A hand lever turns a shut-off valve by 90°. It must stay where it is put: open, shut, or at three settings between. Please design the fixed plate that a sprung pin on the lever drops into. There are five per cabinet, 1,500 a year.

Work from the shaft's axis, with the lever at 0° in one end position and 90° in the other. The shaft is 20 in diameter and passes through. The valve's mounting pad is 90 across, with four 9 mm holes on a 70 circle at 45°, 135°, 225° and 315°. The lever's underside runs 5 above the pad.

The pin is 6 in diameter, on a radius of 70. Somebody may lean on the locked lever with 400 N at 258 from the axis. The screws' heads on the pad should also stop the lever just past its ends. Drips are likely.

The pin holds the lever at 70 while the hand pulls at 258, so it pushes on the plate with 400 × 258 / 70 = 1,470 N. In 4 mm plate that bears on 6 × 4 = 24 mm², or 61 MPa, which stainless 304 takes without the hole growing. 4 mm also leaves 1 below the lever.

Five 6.5 holes lie at every 22.5° from 0° to 90°. The pin has 0.5 of play, so it drops in easily. At least 11 of metal is left outside each hole.

Only the pad holes at 135° and 315° are used. Screws there stand on either side of the lever's sweep, so their heads can be its stops. The shaft's hole is 21, which leaves 0.5 all round. M8 screws in 9 mm holes, in the plate and in the pad, let the plate shift by 1, so it could rub or keep the pin out. Before the screws are tightened, it is therefore set with an even gap round the shaft, and the pin is tried in both end holes.

The outline is a quarter sector on a disc that covers the pad, with its corners rounded to 6. It is laser cut in one go, tumbled to take off the burr, and passivated.

The model, in CadQuery:

```python
"""Quadrant."""

import math

import cadquery as cq

PAD_D = 90
PAD_PCD = 70
STEM_D = 20
QUADRANT_T = 4
NOTCH_R = 70

EDGE = -15
OUTER_R = NOTCH_R + 15
PAD_R = PAD_D / 2 + 2

# where the straight edges meet the outer arc and the pad
outer = math.sqrt(OUTER_R**2 - EDGE**2)
inner = math.sqrt(PAD_R**2 - EDGE**2)
diag = math.sqrt(0.5)

result = (
    cq.Workplane("XY")
    .moveTo(inner, EDGE)
    .lineTo(outer, EDGE)
    .threePointArc((OUTER_R * diag, OUTER_R * diag), (EDGE, outer))
    .lineTo(EDGE, inner)
    .threePointArc((-PAD_R * diag, -PAD_R * diag), (inner, EDGE))
    .close()
    .extrude(QUADRANT_T)
    .edges("|Z")
    .fillet(6)
    .faces(">Z")
    .workplane(origin=(0, 0, 0))
    .hole(STEM_D + 1)
    .polarArray(PAD_PCD / 2, 135, 360, 2)
    .hole(9)
    .polarArray(NOTCH_R, 0, 90, 5)
    .hole(6.5)
)
```
